- The removable half of a guide through which a robot's welding cable slides.
- Datum: the guide's mounting face at x = 0; y = 0 and z = 0 are the middle of the fixed half, and z runs along the cable.
- The fixed half is 80 long, 19 wide and 18 high. It meets this piece at y = −9.5.
- The cable's axis lies in that joint at x = 28. The cable is 19 mm thick and leans up to 20 degrees either way.
- The fixed half has M4 threads at x = 52, 62 and 72, all at z = 0, running in y.
- The cable has bulky ends, so it must be laid in from the side.
- Load: at most 30 N, the weight of the whole cable.
- Constant sliding, some spatter; it must not cut the cable's jacket.
- Wanted: 150 a year.

A cable that slides all day needs a slippery wall and no edge. Acetal gives the first without grease, and it insulates. At this number it is milled from plate, with no mould.

The cap is 80 by 19 by 18 mm, flush with the fixed half. Its half of the way has a bore of 23 mm, which leaves 2 mm round the cable. Both mouths open with a 6 mm radius, so a leaning cable lies on a curve and not on a corner.

All three screws stand on one side of the way, at x = 52 to 72, where the fixed half has its threads. The cap therefore reaches over the cable as a short arm, which 30 N hardly loads. The 4.5 mm holes run through the full 19 mm, and the screw heads bear on the flat outer face. The four corners of the 80 by 19 mm outline are rounded by 2 mm.

The part in CadQuery (millimetres):

```python
"""Guide cap."""

import math
import cadquery as cq

GUIDE = (80, 19, 18)
GUIDE_CABLE = 28
GUIDE_BORE = 23
BELL_R = 6
CLEAR = {2: 2.4, 2.5: 2.9, 3: 3.4, 4: 4.5, 5: 5.5, 6: 6.6, 8: 9, 10: 11, 12: 13, 14: 16}

JAW_T = GUIDE[1]
GUIDE_WAY = (GUIDE_CABLE, -JAW_T / 2)
GUIDE_SCREWS = [(x, 0) for x in (52, 62, 72)]

r, half = GUIDE_BORE / 2, GUIDE[2] / 2
bell = r + BELL_R
mid = BELL_R * (1 - math.sqrt(0.5))

# The cable's way, with a bell mouth at each end
way = (
    cq.Workplane("XZ", origin=(*GUIDE_WAY, 0))
    .moveTo(0, -half - 1)
    .lineTo(bell, -half - 1)
    .lineTo(bell, -half)
    .threePointArc((r + mid, -half + mid), (r, -half + BELL_R))
    .lineTo(r, half - BELL_R)
    .threePointArc((r + mid, half - mid), (bell, half))
    .lineTo(bell, half + 1)
    .lineTo(0, half + 1)
    .close()
    .revolve(360, (0, 0), (0, 1))
)

jaw = (
    cq.Workplane("XY", origin=(0, -JAW_T, 0))
    .box(*GUIDE, centered=(False, True, True))
    .edges("|Z")
    .fillet(2)
    .cut(way)
)

# Screw holes, from the cap's outer face
result = (
    jaw.copyWorkplane(cq.Workplane("XZ", origin=(0, -1.5 * JAW_T, 0)))
    .pushPoints(GUIDE_SCREWS)
    .hole(CLEAR[4])
)
```
